In a robot's turning lamp drum, the space between each end plate and the lamps' holders would be a dark hole. A bright cowl fills it and throws light outward. There are 1,200 to make each year.

Datum: the drum's axis, on the end plate's inner face. "Ahead" is where the lamps shine.
- The plate is 3 mm thick, with two 3.4 mm holes 54 mm ahead and 16 mm either side.
- A reflector stands 15 mm ahead of the axis. It is flat to 60 mm either side; from there its edges bend ahead, to 68 mm out and 23 mm ahead.
- Two lamp holders, 27 mm wide, begin 69.5 mm from the plate. They are centred 37 mm ahead and 27 mm either side.
- Everything must stay within 72 mm of the axis, because the drum turns in its bay.
- UV-C at close range, peroxide mist, wiping.
- No load but its own weight and a hand's touch.

The visible faces must be bright and the plastic safe from UV-C, and chrome plating does both. ABS plates well and moulds easily at this number.

The cowl is a hollow cap with its open side on the plate. Its wall is 2 mm, and thickens to about 2.5 mm near the top of the front slope. It is 69 mm high, so it stops 0.5 mm short of the holders. Its foot reaches 65 mm ahead and 58 mm to each side, with the corners cut off to stay within 72 mm. From there it narrows to 40 mm ahead and 42 mm to each side. The slopes turn light outward and are ample draft. The back lies 1 mm off the reflector, leans by nearly 2 degrees, and carries the gate where nobody sees it.

Two bosses inside take 2.9 mm tapping screws through the plate. The top's edge has a radius of 3 mm outside and 1 mm inside, so wall and plating stay nearly even there.

The bosses stand 28 mm ahead and 27 mm either side. Over the holes that the plate has now, each would run into the front slope as a solid about 6.5 mm thick, three times the wall, and leave a sink mark that chrome makes plain. Here they run straight up to the top, 67 mm high, and the holders hide any sink. They are solid and grow from 5.8 to 7 mm thick, so they need about a minute to cool, which 1,200 a year can bear. The plate's designer is asked to move its two 3.4 mm holes to 28 mm ahead and 27 mm either side.

CAD program (CadQuery, mm):

```python
"""Mirror cowl."""

import cadquery as cq

COWL_H, COWL_WALL, COWL_SCREWS = 69, 2, [(-27, -28), (27, -28)]  # the screws stand under the lamp holders, which hide any sink
COWL_CORNER, COWL_FILLET = 4, COWL_WALL / 2  # COWL_CORNER: upright corners outside, one wall less inside; COWL_FILLET: top edge inside, one wall more outside
COWL_FOOT, COWL_HEAD = [(29, -65), (58, -36), (58, -16)], [(28, -40), (42, -26), (42, -18)]
PILOT = {2.9: 2.3, 3.5: 2.7}  # for thread-forming screws in plastics


def mirrored(half):
    """The corners, followed by their mirror image across x = 0."""
    return [*half, *((-x, y) for x, y in reversed(half))]


def inset(corners, wall):
    """The parallel of a closed run of corners, wall to its left."""
    points, out = [cq.Vector(*corner) for corner in corners], []
    for k, point in enumerate(points):
        before = (point - points[k - 1]).normalized()
        after = (points[(k + 1) % len(points)] - point).normalized()
        shift = cq.Vector(-before.y - after.y, before.x + after.x) * (wall / (1 + before.dot(after)))
        out.append((point.x + shift.x, point.y + shift.y))
    return out


def outline(half, wall):
    """A closed sketch through the inset corners, rounded."""
    corners = inset(mirrored(half), wall)
    return cq.Sketch().polygon([*corners, corners[0]]).vertices().fillet(COWL_CORNER - wall)


def cowl_body(wall=0):
    foot, head = outline(COWL_FOOT, wall), outline(COWL_HEAD, wall)
    return (
        cq.Workplane("XY")
        .placeSketch(foot, head.moved(cq.Location(cq.Vector(0, 0, COWL_H - wall))))
        .loft(ruled=True)
        .faces(">Z")
        .edges()
        .fillet(COWL_FILLET + COWL_WALL - wall)
    )


def screw_cones(bottom_radius, top_radius, height):
    cone = cq.Solid.makeCone(bottom_radius, top_radius, height)
    return cq.Workplane("XY").pushPoints(COWL_SCREWS).eachpoint(lambda loc: cone.moved(loc))


# screw bosses, rounded at their roots under the room's top
boss_roots = cq.selectors.BoxSelector(
    (-31, -32, COWL_H - COWL_WALL - 1), (31, -24, COWL_H - COWL_WALL + 1), boundingbox=True
)
room = (
    cowl_body(COWL_WALL)
    .cut(screw_cones(2.9, 3.5, COWL_H))
    .edges(boss_roots)
    .fillet(COWL_FILLET / 2)
)

cowl = cowl_body().cut(room).cut(screw_cones(PILOT[2.9] / 2, 1.07, 7.5))

result = cowl
```
